The pod is a coloured air-intake shape on the right flank of a toy robot's trunk.

- Datum: X from the toy's midplane (right is negative), Y up, Z forward, in mm.
- Trunk flank, in ABS: a flat at X -20.5 where Z is 24, leaning 1 degree inward toward the front. It ends at Y 129.5, where the trunk's corner rounds off at a radius of about 1.8 mm.
- Two holes in it, Ø2.75, run in to X -17.3 at Y/Z 111/35 and 121.7/36.
- A folded arm passes behind: stay above Z 29, and above Z 34 where Y exceeds 125.
- The chest plate slides in front: stay below Z 41.5.
- A child must not be able to pick it off, and it must survive 850 mm drops.
- Blue; no paint is available for it.

A cap that never comes off again needs no screw. I mould it in blue ABS with two pegs and fix it to the trunk with solvent cement.

The pegs are 2.6 mm in 2.75 mm holes. They end 0.2 mm short of the holes' inner ends, so they don't stand out inside the trunk. Inside the shell each stands on a 3.8 mm post.

The joint face is cut to the flank's 1 degree lean, and the pod ends with the flat at Y 129.5, so the rim closes all round. If it ran 1 mm further, its end wall would stand over the trunk's rounded corner with a gap of up to 0.3 mm, which cement won't bridge and a fingernail may find. The body reaches X -25.6, with an outer wall of 1.4 mm and sides of about 1.1 mm. Its lower edge steps up from Z 29.6 to 34.5 to let the folded arm pass.

Pegs and hollow all point along X, so the mould opens that way, parted mainly at the joint face. The round nozzle on the lower end lies across that pull, and the 0.2 mm dimple in its tip would catch in a plain two-part mould. The mould therefore needs a small slide, drawn downward, that forms the nozzle. The posts may leave slight sink marks outside.

The model, in CadQuery:

```python
"""Right pod."""

import math
import cadquery as cq

WALL, DRAFT, FINE_DRAFT = 1.2, 1, 0.6
SPLIT_Z = 24
TRUNK_X = 20.5
POD_SIDE = [(108.5, 29.6, 1), (108.5, 40, 2), (129.5, 40, 1.5), (129.5, 36.3, 1.5), (124.5, 34.5, 2), (121, 29.6, 2)]
POD_OUT = 25.6
POD_PEG_D = 2.6
POD_PEGS = [(111, 35), (121.7, 36)]


def inset(points, by):
    """The outline moved inward; round corners keep their centres."""
    spots = [cq.Vector(*p[:2]) for p in points]
    hand = math.copysign(1, sum(a.cross(b).z for a, b in zip(spots, spots[1:] + spots[:1])))
    moved = []
    for k, (_, _, r) in enumerate(points):
        come = (spots[k] - spots[k - 1]).normalized()
        go = (spots[(k + 1) % len(spots)] - spots[k]).normalized()
        spot = spots[k] + cq.Vector(0, 0, hand).cross(come + go) * (by / (1 + come.dot(go)))
        bulge = math.copysign(1, hand * come.cross(go).z)
        moved.append((spot.x, spot.y, max(r - by * bulge, 0.3)))
    return moved


def outline(points, x):
    """The closed wire through the corners."""
    spots = [cq.Vector(x, y, z) for y, z, _ in points]
    corners = []
    for k, (_, _, r) in enumerate(points):
        here = spots[k]
        back = (spots[k - 1] - here).normalized()
        on = (spots[(k + 1) % len(spots)] - here).normalized()
        half = math.acos(back.dot(on)) / 2
        reach = r / math.tan(half)
        middle = here + (back + on).normalized() * (reach * (1 - math.sin(half)) / math.cos(half))
        corners.append((here + back * reach, middle, here + on * reach))
    edges = []
    for (start, middle, end), following in zip(corners, corners[1:] + corners[:1]):
        edges.append(cq.Edge.makeThreePointArc(start, middle, end))
        edges.append(cq.Edge.makeLine(end, following[0]))
    return cq.Wire.assembleEdges(edges)


def across(points, start, end, wall=0, draft=DRAFT):
    """A side view extruded along X, less wall at start, that narrows toward end by the draft."""
    narrowed = wall + (end - start) * math.tan(math.radians(draft))
    wires = [outline(inset(points, wall), start), outline(inset(points, narrowed), end)]
    return cq.Workplane(obj=cq.Solid.makeLoft(wires, True))


def lean(z):
    return TRUNK_X - (z - SPLIT_Z) * math.tan(math.radians(DRAFT)) + 0.02


def make_left_pod():
    pod = across(POD_SIDE, TRUNK_X - 1, POD_OUT, draft=2).faces(">X").edges().fillet(0.9)
    nose = (
        cq.Workplane("ZX", origin=(23, 106, 32.4))
        .circle(4.4 / 2)
        .extrude(3.5)
        .faces("<Y")
        .edges()
        .fillet(0.9)
    )
    pod = pod.union(nose).cut(across(POD_SIDE, TRUNK_X - 2, POD_OUT - WALL - 0.2, WALL - 0.1, 2))

    # Peg posts, trimmed with the rim to the lean of the trunk
    posts = (
        cq.Workplane("YZ", origin=(TRUNK_X - 1, 0, 0))
        .pushPoints(POD_PEGS)
        .circle(3.8 / 2)
        .extrude(POD_OUT - TRUNK_X, taper=-FINE_DRAFT)
    )
    trunk = (
        cq.Workplane("XZ")
        .polyline([(0, 20), (lean(20), 20), (lean(50), 50), (0, 50)])
        .close()
        .extrude(150, both=True)
    )
    pegs = (
        cq.Workplane("YZ", origin=(TRUNK_X - 3, 0, 0))
        .pushPoints(POD_PEGS)
        .circle(POD_PEG_D / 2)
        .extrude(4)
    )
    pod = pod.union(posts).cut(trunk).union(pegs)

    # Recess in the outer face, notch in the top and dimple in the nose
    recess = (
        cq.Workplane("YZ", origin=(POD_OUT - 0.4, 116.5, 35))
        .rect(6, 6)
        .extrude(1.4)
        .edges("|X")
        .fillet(0.8)
    )
    notch = cq.Workplane("XY", origin=(21.5, 116, 39.5)).box(POD_OUT + 1 - 21.5, 0.5, 3.5, centered=False)
    dimple = cq.Workplane("ZX", origin=(23, 105.5, 32.4)).circle(2 / 2).extrude(0.7)
    return pod.cut(recess).cut(notch).cut(dimple)


result = make_left_pod().mirror("YZ")
```
